A toothed belt on the nose of a small vehicle runs close to loose leads and fingers, and needs a cover. One is needed. It mounts on the rear face of an upright plate. Datum: that face, at the upper pulley's axis; x rearward, z up.

- The lower pulley's axis is at z = -102.5. Belt and pulleys reach 12.5 mm from the plate and are 30 mm wide.
- Four motor screws with 9 mm washers sit on the plate at y = ±20, z = -84.5 and -120.5. They must lie inside the cover. Their holes are 5.5 mm wide, to set the belt's tension, so motor and screws can sit 0.75 mm off these places.
- Fixing: M4 threads in the plate, 8 mm deep, at y = ±33, z = -48; screws 12 mm long.
- Above: the underside of a beam at z = -35. Below: a channel's floor at z = -128, with side walls 56 mm apart up to z = -85.
- Behind: an electronics box from x = 23.
- No load beyond a touch.

Beam above, channel below and the plate in front already close three sides. What is missing is a trough, open at top and bottom: 91.5 mm high, ending half a millimetre under the beam and 1 mm above the channel's floor.

The motor screws decide its width. With the motor centred their washers reach y = ±24.5, which an inside 50 mm wide would clear. But with the motor 0.75 mm to one side, a washer reaches 25.25 mm and would foul that wall by 0.25 mm. So the inside is 52 mm wide, which leaves this washer 0.75 mm.

With 2 mm side walls the outside would be 56 mm, all that the channel has. They are 1.5 mm thick instead, and at 55 mm the cover drops between the channel's walls with 0.5 mm to spare on each side. The rear wall is 2 mm thick. The rear corners, square inside, are rounded outside to only 2 mm, which leaves them 1.5 mm thick. The cover is 15 mm deep inside, 2.5 mm clear of the pulley, and 17 mm outside, short of the electronics box.

Two ears, 4 mm thick, stand out at z = -48, above the channel's walls, where a hex key can reach them. A 12 mm screw then uses the plate's full 8 mm of thread.

Nothing loads it and only one is needed, so it is printed in PA12.

The model, in FreeCAD:

```python
"""Belt cover. Stands behind the front plate, between the channel's floor and the inner beam."""

import FreeCAD as App
import Part
from FreeCAD import Vector

LEFT, RIGHT = -1, 1
XN = Vector(-1, 0, 0)
CLEAR = {3: 3.4, 4: 4.5, 5: 5.5, 6: 6.6, 8: 9}  # ISO 273, medium
BEAM_Z = 380
INNER_H = 70
BELT_COVER, BELT_COVER_T, BELT_COVER_SCREW = (17, 55), (2, 1.5), (33, -48)  # thickness: rear wall, side walls; the motor's washers need 52 inside
CHANNEL_T = 2
CHANNEL_Z = 250


def block(x0, x1, y0, y1, z0, z1):
    return Part.makeBox(x1 - x0, y1 - y0, z1 - z0, Vector(x0, y0, z0))


def slot(x, y, z, r):
    """Slot in y and z, with its arcs' centres at -y and y; extrudes toward +x."""
    a, b = Vector(x, -y, z - r), Vector(x, y, z - r)
    c, d = Vector(x, y, z + r), Vector(x, -y, z + r)
    return Part.Face(Part.Wire([
        Part.LineSegment(a, b).toShape(),
        Part.Arc(b, Vector(x, y + r, z), c).toShape(),
        Part.LineSegment(c, d).toShape(),
        Part.Arc(d, Vector(x, -y - r, z), a).toShape(),
    ]))


BELT_COVER_EAR = 4
BELT_COVER_HOLES = [
    Part.makeCylinder(CLEAR[4] / 2, BELT_COVER_EAR, Vector(BELT_COVER_EAR, s * BELT_COVER_SCREW[0], BELT_COVER_SCREW[1]), XN)
    for s in (LEFT, RIGHT)
]

(deep, wide), (t, side), low, high = BELT_COVER, BELT_COVER_T, CHANNEL_Z + CHANNEL_T + 1 - BEAM_Z, -INNER_H / 2 - 0.5

part = block(0, deep, -wide / 2, wide / 2, low, high)
rear_edges = [e for e in part.Edges
              if e.CenterOfMass.x > deep - 0.01 and abs(e.CenterOfMass.y) > wide / 2 - 0.01]
part = part.makeFillet(t, rear_edges)
ears = slot(0, BELT_COVER_SCREW[0], BELT_COVER_SCREW[1], 11 / 2).extrude(Vector(BELT_COVER_EAR, 0, 0))
part = part.fuse(ears).removeSplitter()
part = part.cut(block(0, deep - t, side - wide / 2, wide / 2 - side, low, high))
for hole in BELT_COVER_HOLES:
    part = part.cut(hole)

result = part.removeSplitter()
Part.show(result)
```
